Between our clean room and the customer's chamber, the open inlet of the pump needs a dust cap. It goes on by hand, stays on through transport and comes off without tools. It must not scratch the steel sealing face under it.

The inlet is a round flange, 130 mm outside and 12 mm thick, with a 102 mm opening. Both outer edges have a 0.5 mm chamfer. A round-bottomed groove, 3 mm wide and 1.5 mm deep, runs round the rim 7 mm behind the front face. Behind the flange the neck is at most 120 mm across, and 43 mm of its length is free. Take the flange's front face as datum.

The cap carries no load beyond knocks in the box, and it is off before the pump runs or is baked. One goes on each pump, 600 a year.

A push-on cap needs a material that stretches over the flange and springs back, and that is softer than the sealing face. LDPE does both. It is injection moulded in one piece.

The lid is a flat disc, 1.5 mm thick, that rests on the flange's front. The skirt fits the 130 mm rim and reaches 14 mm back, 2 mm past the flange. Near its end a bead narrows the inside to 128 mm, with its tip 12.7 mm back, and catches on the rim's rear chamfer. On the way it clicks into the rim's groove with the lid still 5.7 mm off the flange, so the cap must be pushed on until the lid lies flat. To pass the rim it stretches by 1 / 64 = 1.6%, which LDPE takes easily. The same stretch lets the cap be pushed off the mould core, so the tool needs no moving parts for the bead.

A hot van sets the depth of the bead. LDPE grows by about 0.18 mm per metre and kelvin, steel by 0.017. From 20 to 60 °C the bead gains 128 x 40 x 0.000163 = 0.83 mm on the rim. It catches by 2 mm at 20 °C, so 1.2 mm is left. A bead of 129.2 mm would catch by only 0.8 mm and gain 0.84 mm, and the cap could fall off.

The skirt widens slightly toward its open end, inside and out, to release from the tool. Its wall stays at about 1.5 mm, like the lid, so the cap cools evenly. Only the bead is thicker, 2.7 mm at its tip, and may leave a faint sink mark outside. The outer corner is rounded to 2 mm.

The part in build123d (millimetres):

```python
"""Inlet cap. A bead snaps under the flange's edge."""

from build123d import *

FLANGE_R = 65
FLANGE_H = 12
CAP_WALL = 1.5


def turned(*points):
    """Revolves a section of (r, z) points about z; a third number chamfers that corner."""
    with BuildSketch(Plane.XZ) as section:
        Polygon(*[p[:2] for p in points], align=None)
        for r, z, size in [p for p in points if len(p) == 3]:
            chamfer(section.vertices().sort_by_distance((r, z))[0], size)
    revolve(section.sketch, Axis.Z)


outer = FLANGE_R + CAP_WALL
with BuildPart() as cap:
    # The bead is deep enough to catch at 60 C, when the cap has outgrown the steel
    turned((0, 0), (FLANGE_R, 0), (FLANGE_R + 0.1, -FLANGE_H + 0.4), (FLANGE_R - 1, -FLANGE_H - 0.7), (FLANGE_R + 0.3, -FLANGE_H - 2),
           (outer + 0.2, -FLANGE_H - 2), (outer, CAP_WALL), (0, CAP_WALL))
    inside, outside = cap.edges().filter_by(GeomType.CIRCLE).sort_by(Axis.Z)[-2:]
    fillet(inside, 0.7)
    fillet(outside, 2)

result = cap.part
```
